This part joins the base housing of a robot hand's forearm to the hub disc that carries the column. Datum: the housing's top face and axis, y to the back.

- Below: an aluminium housing, 44 mm bore, flat on top out to a radius of 27 mm.
- Above: the hub, 41.9 mm across, its underside 12.5 mm up. Four M3 screws come down through it at radius 18.3 mm, at −32°, 55°, 125° and 212°, and reach 4.5 mm below it.
- Leads drop through a 15.5 mm hole in the hub at y = 7.
- Column screws with 5.5 mm heads are driven from below into the hub at x = ±7, y = −5.5 and −13.5. A key must reach them.

A weight on the fingertips bends the joint with up to 20 N·m. 40 a year, indoors.

Both neighbours are round and must be coaxial, so this is a turned ring of 6061 with a 1 mm pilot of 43.9 mm below and a 42 mm recess, 1 mm deep, above.

The leads' hole reaches 14.75 mm from the axis, which sets the 30 mm bore. The front column screws sit at a radius of 15.2 mm, right on that edge, so two 8 mm holes notch the bore for them.

Twelve M2 screws at radius 23.7 mm hold the ring down. At 20 N·m the most loaded one takes about 2 × 20 / (12 × 0.0237) = 140 N, or 68 MPa. Their counterbores are 5.5 mm deep, which leaves 8 mm under the head and lets an M2 × 12 reach 4 mm into the housing. The M3 threads for the hub are 6 mm deep.

The part in FreeCAD (millimetres):

```python
"""Base ring."""

import math
import FreeCAD as App
import Part
from FreeCAD import Vector

BASE_ROOM_R = 22
RING_R, RING_H, RING_BORE_R, PILOT_H = 26.5, 13.5, 15, 1
RING_SCREW_R, RING_SCREWS, RING_SCREW_START = 23.7, 12, 20
HUB_R = 21
FLANGE_SCREW_R, FLANGE_SCREW_ANGLES = 18.3, (-32, 55, 125, 212)
FOOT_SCREW_X, FOOT_SCREW_Y = 7, (-13.5, -5.5)
THREAD_PITCH = {1.6: 0.35, 2: 0.4, 2.5: 0.45, 3: 0.5, 4: 0.7, 5: 0.8, 8: 1}   # M8 is the fine thread
CLEAR = {1.6: 1.8, 2: 2.2, 2.5: 2.7, 3: 3.4, 4: 4.5, 6: 6.6}
CAP_HEAD = {1.6: (3, 1.5), 2: (3.8, 1.5), 2.5: (4.5, 2), 3: (5.5, 2.5), 4: (7, 3), 6: (10, 5)}   # ISO 4762: head, key
NZ = Vector(0, 0, -1)
SIDES = (1, -1)


def polar(r, angle):
    return r * math.cos(math.radians(angle)), r * math.sin(math.radians(angle))


def pilot_depth(d, depth):
    return depth + 1.5 * THREAD_PITCH[d] + 0.1


def cap_seat(at, along, m, depth, wall):
    """Counterbore and clearance hole for a socket screw."""
    return [Part.makeCylinder((CAP_HEAD[m][0] + 0.3) / 2, depth, at, along),
            Part.makeCylinder(CLEAR[m] / 2, wall, at, along)]


def tap(at, along, d, depth):
    """Blind threaded hole with its pilot hole."""
    return [Part.makeCylinder(d / 2, depth, at, along),
            Part.makeCylinder((d - THREAD_PITCH[d]) / 2, pilot_depth(d, depth), at, along)]


RING_SCREW_AT = [polar(RING_SCREW_R, RING_SCREW_START + 360 * k / RING_SCREWS) for k in range(RING_SCREWS)]
FLANGE_SCREW_AT = [polar(FLANGE_SCREW_R, a) for a in FLANGE_SCREW_ANGLES]
FOOT_SCREW_AT = [(s * FOOT_SCREW_X, y) for y in FOOT_SCREW_Y for s in SIDES]
RING_CBORE = 5.5
RING_PROFILE = [(RING_BORE_R, -PILOT_H), (BASE_ROOM_R - 0.35, -PILOT_H), (BASE_ROOM_R - 0.05, 0.3 - PILOT_H), (BASE_ROOM_R - 0.05, 0), (RING_R - 0.4, 0), (RING_R, 0.4),
                (RING_R, RING_H - 0.3), (RING_R - 0.3, RING_H), (HUB_R, RING_H), (HUB_R, RING_H - PILOT_H), (RING_BORE_R, RING_H - PILOT_H)]
RING_BORES = [*[b for p in RING_SCREW_AT for b in cap_seat(Vector(*p, RING_H), NZ, 2, RING_CBORE, RING_H)],
              *[b for p in FLANGE_SCREW_AT for b in tap(Vector(*p, RING_H - PILOT_H), NZ, 3, 6)],
              *[Part.makeCylinder(8 / 2, RING_H + PILOT_H, Vector(*p, RING_H), NZ) for p in FOOT_SCREW_AT[:2]]]   # the way to the column's front screws

points = [Vector(r, 0, z) for r, z in RING_PROFILE]
profile = Part.Face(Part.makePolygon(points + points[:1]))
piece = profile.revolve(Vector(0, 0, 0), Vector(0, 0, 1), 360)
for bore in RING_BORES:
    piece = piece.cut(bore)

result = piece.removeSplitter()
Part.show(result)
```
